A servo's case needs a lid under its circuit board, 100,000 a year, that still lets the case drop through a 41.2 x 20.5 mm panel opening. Taking z from the case's base, the body's rim lies at z 4, is 40.9 x 20.2 mm outside and 38.3 x 17.6 mm inside, and has corner posts of 2.1 mm radius round four 2 mm screws at 7.7 mm either side and 18 mm either way from the centre; their heads are 3.5 mm across, 1.3 mm high and must not stand out below. The board is 17.1 mm wide and centred between the side walls; its underside, with its components, is at z 4.9, and a rubber lead exit with a 6 x 2.8 mm neck and a 7.2 x 4 x 1 mm inner flange lies half in the lid, centred on one end wall at z 4, where it has to be gripped.

The lid closes the case, keeps the board up and clamps the lead exit. I mould it in PA6-GF30 as a shallow tray with a 1.1 mm floor, which leaves the height under the board to the components.

A lip enters the body with 0.1 mm of clearance all round and ends at z 4.7, 0.2 mm below the board, so the board cannot drop. It leans 3° to find its way in.

The four corners are cut back up to z 1.3, so the screw heads end level with the base and press on 2.7 mm of solid plastic. The notch for the lead exit is 1.2 mm deep against half a neck of 1.4 mm, which squeezes the rubber; a wider pocket behind it takes the flange. The sides lean in by 4° and then 15°, which guides the case into the panel.

CAD program (CadQuery, mm):

```python
"""Bottom lid."""

from math import radians, tan
import cadquery as cq

CASE_L, CASE_W, CORNER_R = 40.7, 20.0, 0.7
LID_H = 4.0
SEAM_Z = 25.8
DRAFT, COVER_DRAFT, LID_DRAFT = 0.5, 1.5, 4.0
LID_BEVEL = 15
SEAM_BEVEL = 0.15
SCREW_X = 7.7
SCREW_Y = 18.0
RELIEF_R = 2.3
RELIEF_H = 1.3
DECK_Z, DECK_T = 26.5, 2.5
UNDER_DECK_Z = DECK_Z - DECK_T
END_PLAY = 0.2
BREAK = 0.1
MOTOR_L = 18.0
BOARD_T = 0.8
CAN_GAP = 0.3  # keeps the motor's can off the tracks
BOARD_TOP_Z = UNDER_DECK_Z - MOTOR_L - CAN_GAP
NECK_W = 6.0
NECK_H = 2.8
FLANGE = 0.6
LEAD_NOTCH_H = 2.4
BODY_WALL = 1.2
LID_FLOOR = 1.1
FIT = 0.1
BODY_POST_R = 2.1
LID_POST_R = 3.2
ROOM_FILLET = 0.6
SCREW_CLEAR_D = 2.2
LIP_T = 0.85
LIP_DRAFT = 3
INSIDE_R = 0.35
SCREWS = [(x, y) for y in (-SCREW_Y, SCREW_Y) for x in (-SCREW_X, SCREW_X)]
BODY_MID_Z = (LID_H + SEAM_Z) / 2
BODY_FLARE = (BODY_MID_Z - LID_H) * tan(radians(DRAFT))  # the body has the case's size at half its height, and widens toward its open rim
WALL_IN_Y = CASE_L / 2 - BODY_WALL
POST_REACH = 10
ON_WALL = ">X or <X or >Y or <Y"


def drafted(plan, z, height, angle):
    """Raises or sinks a plan from level z, its sides leaning inward; plan(inset) gives the outline drawn in by inset."""
    near = plan(0).moved(cq.Location((0, 0, z)))
    far = plan(abs(height) * tan(radians(angle))).moved(cq.Location((0, 0, z + height)))
    return cq.Workplane("XY").placeSketch(near, far).loft(ruled=True)


def footprint(inset=0.0):
    return (
        cq.Sketch()
        .rect(CASE_W - 2 * inset, CASE_L - 2 * inset)
        .vertices()
        .fillet(CORNER_R - inset)
        .reset()
    )


def post_spacing(r):
    return 2 * (SCREW_X - r) + POST_REACH, 2 * (SCREW_Y - r) + POST_REACH


def room(inset=0.0):
    """The lip in plan: within the walls, less the corner posts."""
    wall = BODY_WALL + FIT + inset
    post_r = BODY_POST_R + FIT + inset
    x, y = SCREW_X - post_r + 0.1, SCREW_Y - post_r + 0.1
    return (
        cq.Sketch()
        .rect(CASE_W - 2 * wall, CASE_L - 2 * wall)
        .rarray(*post_spacing(post_r), 2, 2)
        .rect(POST_REACH, POST_REACH, mode="s")
        .reset()
        .vertices(cq.selectors.BoxSelector((-x, -y, -1), (x, y, 1)))
        .fillet(post_r)
        .reset()
        .vertices(ON_WALL)
        .fillet(ROOM_FILLET - inset)
        .reset()
    )


def tray_plan(inset=0.0):
    """The tray in plan: within the lip, less the screw posts."""
    wall = BODY_WALL + FIT + LIP_T + inset
    return (
        cq.Sketch()
        .rect(CASE_W - 2 * wall, CASE_L - 2 * wall)
        .push(SCREWS)
        .circle(LID_POST_R + inset, mode="s")
        .reset()
        .clean()
        .vertices(ON_WALL)
        .fillet(ROOM_FILLET - inset)
        .reset()
    )


lip_top = BOARD_TOP_Z - BOARD_T - END_PLAY
side_h = LID_H - RELIEF_H
bevel_inset = side_h * tan(radians(LID_DRAFT)) - BODY_FLARE

lid = (
    drafted(lambda inset: footprint(inset - BODY_FLARE), LID_H, -side_h, LID_DRAFT)
    .faces(">Z")
    .edges()
    .chamfer(SEAM_BEVEL)
)
lid = lid.union(drafted(lambda inset: footprint(inset + bevel_inset), RELIEF_H, -RELIEF_H, LID_BEVEL))

# Corner blocks, each rounded about its case screw
reliefs = (
    cq.Workplane("XY")
    .rarray(*post_spacing(RELIEF_R), 2, 2)
    .rect(POST_REACH, POST_REACH)
    .extrude(RELIEF_H)
    .edges("|Z")
    .fillet(RELIEF_R)
)
lid = lid.cut(reliefs)

# Lip that enters the body and stands just under the board's edge, and the tray within it
lid = lid.union(drafted(room, LID_H, lip_top - LID_H, LIP_DRAFT))
tray = (
    drafted(tray_plan, lip_top, LID_FLOOR - lip_top, COVER_DRAFT)
    .faces("<Z")
    .edges()
    .fillet(INSIDE_R)
)
lid = lid.cut(tray)
screw_holes = (
    cq.Workplane("XY", origin=(0, 0, RELIEF_H))
    .pushPoints(SCREWS)
    .circle(SCREW_CLEAR_D / 2)
    .extrude(LID_H - RELIEF_H)
)
lid = lid.cut(screw_holes)

# Notch and flange pocket for the strain relief
notch = cq.Workplane("XY", origin=(0, WALL_IN_Y, LID_H - LEAD_NOTCH_H / 2)).box(
    NECK_W, 4, LID_H, centered=(True, True, False)
)
pocket = cq.Workplane("XY", origin=(0, WALL_IN_Y - 2, LID_H - NECK_H / 2 - FLANGE - BREAK)).box(
    NECK_W + 2 * (FLANGE + BREAK), 2, LID_H, centered=(True, False, False)
)
lid = lid.cut(notch).cut(pocket)

result = lid
```
